This pulley turns a robot's hand in vacuum. Heights are from the underside of its bearing.

- Driven from a fixed 45 mm pulley by two steel bands, 7 × 0.1 mm, wound opposite ways, with middles at 1.85 and 9.15 mm. It must turn half as far as the forearm does, over 105°.
- Each band ends here in a tab 12 mm long, 6 mm thick and 7 mm high, with an M3 thread. It is tensioned to 80 N, with 3 mm of adjustment, from outside the rim.
- Runs on the outer ring of a 40 × 52 × 7 mm bearing, which must be held both ways
- Above, from 13.5 mm: the hand's seat, whose rim enters the bore and presses on the bearing; four M3 screws on 62 mm, a 4 mm pin on 66 mm at 157.5°
- Angles run anticlockwise, seen from above, from the way the hand points. In the middle of the turn the fixed pulley's axis lies at 237.5°
- Floor at −2.5 mm, surrounding wall at 48 mm radius
- Worst torque, hand caught: 39 N m
- 150 a year

Half the turn needs twice the diameter: 90 mm at the middle of the band, so the rim is cut to 89.9 mm. It runs from −2 to 13 mm, which carries both bands and clears the floor by 0.5 mm. Its two edges are broken by only 0.2 mm, so the full diameter runs 0.15 mm past each band; chamfers of 0.5 mm, as in the bore, would leave 0.15 mm of each band's outer edge unsupported.

6061 keeps the end of the arm light. The rim and the bearing seat are turned together, so they share an axis; the notches are then milled. The bore grips the bearing's outer ring lightly. A 48.5 mm lip supports it from below, and the seat's rim clamps it from above. The pulley stops 0.5 mm short of the seat, so the clamping force reaches the bearing.

Each band leaves the rim over a nose of 22.5 mm radius, no sharper than the small pulley, and enters a notch. There a jack screw through a 5 mm ear draws the tab along. One notch opens in the lower half and one in the upper, so each band has its own. At 39 N m a single band pulls 39 / 0.045 = 870 N.

CAD program (OpenSCAD, mm):

```openscad
// Wrist pulley.

$fn = 180;
eps = 0.01;

CLEAR_3 = 3.4;
EDGE = 0.5;  // chamfer and lead-in
TIGHT_4 = 4 - 0.015;  // reamed hole that a dowel is pressed into
SEAT_PRESS = 0.012;  // comes off the bore, so that it grips the bearing's outer ring: about M6

function polar(radius, angle) = radius * [cos(angle), sin(angle)];

FOLD_LEAST = 5;
FOLD_MOST = 110;
FOLD_MIDDLE = (FOLD_LEAST + FOLD_MOST) / 2;
FORE_Z = 590;
// angles are from the line of centres, in the middle of the reach
NOSE_AT = 270;
NOSE_TURN = 45;
NOSE_RUN = 2;

// Pulleys are given at the middle of the band. The band turns into the notch over a nose as round as the small pulley.
large = 90;
t = 0.1;
step = 7.3;
screw = 3;
tab_l = 12;
take_up = 3;
ear_t = 5;
corner = 2.5;
nose = large / 4;
nose_centre = polar(nose, -NOSE_TURN);
run = nose_centre[0] + nose;
tab_at = nose_centre[1] + NOSE_RUN + corner;
ear_at = tab_at + tab_l + take_up + corner;

FORE_BELT_Z = 602.5;
WRIST_D = large - t;
THIN_BEARING_D = 52;
THIN_OUTER = 48.5;
THIN_SEAT = THIN_BEARING_D - SEAT_PRESS;
WRIST_LAND = 7;
WRIST_LIP = 2;
WRIST_TOP = 13;
RIM_EDGE = 0.2;  // the rim's own chamfer: the bands' outer edges lie 0.35 from its faces

// The half section as radius, height, with its square outside corners broken.
WRIST_PULLEY = [
    [THIN_OUTER / 2, EDGE - WRIST_LIP],
    [THIN_OUTER / 2 + EDGE, -WRIST_LIP],
    [WRIST_D / 2 - RIM_EDGE, -WRIST_LIP],
    [WRIST_D / 2, RIM_EDGE - WRIST_LIP],
    [WRIST_D / 2, WRIST_TOP - RIM_EDGE],
    [WRIST_D / 2 - RIM_EDGE, WRIST_TOP],
    [THIN_SEAT / 2 + EDGE, WRIST_TOP],
    [THIN_SEAT / 2, WRIST_TOP - EDGE],
    [THIN_SEAT / 2, 0],
    [THIN_OUTER / 2 + EDGE, 0],
    [THIN_OUTER / 2, -EDGE]
];
SEAT_DOWEL_AT = 157.5;
SEAT_SCREWS = [for (k = [0:3]) polar(62 / 2, k * 90)];
SEAT_DOWEL = [polar(33, SEAT_DOWEL_AT)];

WRIST_MIDDLE_Z = FORE_BELT_Z - FORE_Z - WRIST_LAND;
WRIST_MIDDLE_ANGLE = 180 + FOLD_MIDDLE;


// Holes right through the pulley.
module drill(points, diameter) {
    for (p = points)
        translate([p[0], p[1], -WRIST_LIP - eps])
            cylinder(d = diameter, h = WRIST_TOP + WRIST_LIP + 2 * eps);
}

module rounded_rectangle(size, r) {
    translate([r, r])
        offset(r = r)
            square([size[0] - 2 * r, size[1] - 2 * r]);
}

// The nose, the tab's room, and beyond the ear the room of the jack screw's head; all open outward, along +x.
module band_notch() {
    out = large / 2 + 3 * corner;
    room_at = tab_at - corner;
    tab_floor = run - screw - 0.1;
    head_floor = run - screw - corner;
    nose_r = nose - t / 2;
    steps = 24;
    arc = [for (i = [0:steps]) nose_centre + polar(nose_r, -NOSE_TURN * (1 - i / steps))];
    lead = arc[0] - polar(2 * corner, 90 - NOSE_TURN);

    polygon(concat(arc, [
        [nose_centre[0] + nose_r, tab_at],
        [out, tab_at],
        [out, lead[1] - 3 * corner],
        [lead[0], lead[1] - 3 * corner],
        lead
    ]));
    translate([tab_floor, room_at])
        rounded_rectangle([out + corner - tab_floor, ear_at - room_at], corner);
    translate([head_floor, ear_at + ear_t])
        rounded_rectangle([out - head_floor, nose], corner);
}

module jack_hole() {
    translate([run, ear_at + ear_t + eps, -step / 2])
        rotate([90, 0, 0])
            cylinder(d = CLEAR_3, h = ear_t + corner + eps);
}

// The upper band's anchors are the lower one's, turned over about the line of centres.
module cut_notches() {
    translate([0, 0, WRIST_MIDDLE_Z])
        rotate([0, 0, WRIST_MIDDLE_ANGLE])
            for (flip = [0, 180])
                rotate([flip, 0, 0])
                    rotate([0, 0, NOSE_AT + NOSE_TURN]) {
                        translate([0, 0, -2 * step])
                            linear_extrude(height = 2 * step)
                                band_notch();
                        jack_hole();
                    }
}

difference() {
    rotate_extrude()
        polygon(WRIST_PULLEY);
    drill(SEAT_SCREWS, 3);
    drill(SEAT_DOWEL, TIGHT_4);
    cut_notches();
}
```
